This contact grounds the underside of a module cage to the lower edge of a front panel's cut-out, which lies 0.65 below the cage's floor and 3 to 4.5 mm behind its mouth. Measured from the mouth and the centreline, the floor has 0.5 pips, 0.05 high, at 0.7 back and ±3.6 and ±6 across; a latch tongue, 5 wide in a notch of 6, turns about a line 6.5 back and swings 0.65 below level at 2.35 back; a hook 0.26 thick lies under the floor from 2.75 to 4.75 back, beyond 6.1 on one side; and the foil of a neighbouring contact ends at ±6.5. The board starts 8 back, only 0.25 under the floor. Expect -40 to 85 °C and 200,000 pieces a year.

The gap to bridge is 0.65, so the bow stands 1.0 free and is pressed by about 0.36. It has to end ahead of the board, which leaves no room for it; at 6.55 long it does. Plated phosphor bronze foil of 0.05 stays springy over so short a span, and a progressive die cuts and forms it.

The latch decides the outline. A notch 6 wide and 2.65 deep keeps the front of the spring away from the tongue's lip, which leaves a flat foot on each side with two holes for the pips, where it is spot welded. Behind the notch the bow crosses the middle to touch the panel there too; a full latch stroke may press on it. Two long slots and two short ones let the bow follow an uneven edge, and a strip along the rear joins the fingers and slides on the floor. At 12.9 wide it clears the neighbouring foil by 0.05 a side, and the arch passes over the hook.

The part in CadQuery (millimetres):

```python
"""EMI floor spring."""

from math import radians, tan
import cadquery as cq

T, BEND_R = 0.25, 0.25
FOLD = BEND_R + T
RELIEF = 0.3
NOTCH_W = 6
NOTCH_R = 0.8
LATCH_X = 2.35
FOIL, FOIL_R = 0.05, 0.2  # bought plated with tin over nickel
FINGER_L = 6.55
FINGER_PITCH = 2.4
TOP_FINGERS = 6
BOW_X = (1.25, 6.25)
FLOOR_SPRING_W = 12.9
FLOOR_BOW = (34, 3.5)
SLOT_W, SLOT_R, SLOT_INSET, SHORT_SLOT_X, SHORT_SLOT_Y = 0.7, 0.3, 0.2, 3.55, 1.6
PIP_X = 0.7
PIP_HOLE = 0.6


def spaced(pitch, count):
    return [pitch * (i - (count - 1) / 2) for i in range(count)]


def outline(plane, corners):
    """A closed profile from its corners (u, v, radius), the first of them sharp."""
    points = [cq.Vector(u, v) for u, v, _ in corners]
    profile = cq.Workplane(plane).moveTo(points[0].x, points[0].y)
    for before, p, after, (*_, r) in zip(points, points[1:], points[2:] + points[:1], corners[1:]):
        if r:
            a, b = (p - before).normalized(), (after - p).normalized()
            reach = r * tan(a.getAngle(b) / 2)
            start, end = p - a * reach, p + b * reach
            profile = profile.lineTo(start.x, start.y).tangentArcPoint((end.x, end.y), relative=False)
        else:
            profile = profile.lineTo(p.x, p.y)
    return profile.close()


def bent(path, width, radii, thickness=FOIL):
    """Bent sheet whose middle follows the path, with an inside radius at each corner."""
    points = [cq.Vector(*p) for p in path]
    ways = [(b - a).normalized() for a, b in zip(points, points[1:])]
    left, right = [], []
    for p, a, b, r in zip(points, ways[:1] + ways, ways + ways[-1:], [0, *radii, 0]):
        mitre = cq.Vector(-a.y - b.y, a.x + b.x) * (thickness / 2 / (1 + a.dot(b)))
        for skin, hand in ((left, 1), (right, -1)):
            corner = p + mitre * hand
            outside = a.cross(b).z * hand < 0
            skin.append((corner.x, corner.y, r + thickness if r and outside else r))
    return outline("XZ", right + left[::-1]).extrude(width / 2, both=True)


FLOOR_PIPS = [v for v in spaced(FINGER_PITCH, TOP_FINGERS) if abs(v) > NOTCH_W / 2]


def latch_notch(depth):
    """The notch round the latch, with rounded corners at the mouth."""
    half = [(-FOLD, NOTCH_W, 0), (0, NOTCH_W, 0), (0, NOTCH_W / 2, NOTCH_R), (depth, NOTCH_W / 2, 0)]
    return outline("XY", [(x, -y, r) for x, y, r in half] + half[::-1])


def arch(slope, inset=0):
    """The path of a bow from foot to foot, or from and to a point this far up each slope."""
    (x0, x1), rise = BOW_X, tan(radians(slope))
    return [
        (x0 + inset, FOIL / 2 + inset * rise),
        ((x0 + x1) / 2, FOIL / 2 + (x1 - x0) / 2 * rise),
        (x1 - inset, FOIL / 2 + inset * rise),
    ]


def bow(width, slope, radius, start=0):
    """Foil that lies on z = 0 at both ends and arches between them."""
    path = [(start, FOIL / 2), *arch(slope), (FINGER_L, FOIL / 2)]
    return bent(path, width, [FOIL_R, radius, FOIL_R])


def finger_slot(slope, radius):
    slot = bent(arch(slope, SLOT_INSET), SLOT_W, [radius - FOIL], 3 * FOIL)
    # the short edges at the two ends
    return slot.edges().filter(lambda e: abs(e.Length() - 3 * FOIL) < 1e-3).fillet(SLOT_R)


def fingers(width, curve, slots, pips):
    """A bow slotted into fingers, with holes for the pips in its front band."""
    comb = bow(width, *curve)
    slot = finger_slot(*curve)
    for v in slots:
        comb = comb.cut(slot.translate((0, v, 0)))
    holes = (
        cq.Workplane("XY")
        .pushPoints([(PIP_X, v) for v in pips])
        .circle(PIP_HOLE / 2)
        .extrude(1, both=True)
    )
    return comb.cut(holes)


short_slot = (
    finger_slot(*FLOOR_BOW)
    .intersect(
        cq.Workplane("XY", origin=(SHORT_SLOT_X, 0, 0))
        .box(FINGER_L, 2 * SLOT_W, 6, centered=(False, True, True))
    )
    .union(
        cq.Workplane("XY", origin=(SHORT_SLOT_X, 0, 0))
        .circle(SLOT_W / 2)
        .extrude(1.5, both=True)
    )
)

spring = fingers(FLOOR_SPRING_W, FLOOR_BOW, (-2 * FINGER_PITCH, 2 * FINGER_PITCH), FLOOR_PIPS)
for v in (-SHORT_SLOT_Y, SHORT_SLOT_Y):
    spring = spring.cut(short_slot.translate((0, v, 0)))
spring = spring.cut(latch_notch(LATCH_X + RELIEF).extrude(1, both=True))

# the bow hangs below the floor
result = spring.rotate((0, 0, 0), (1, 0, 0), 180)
```
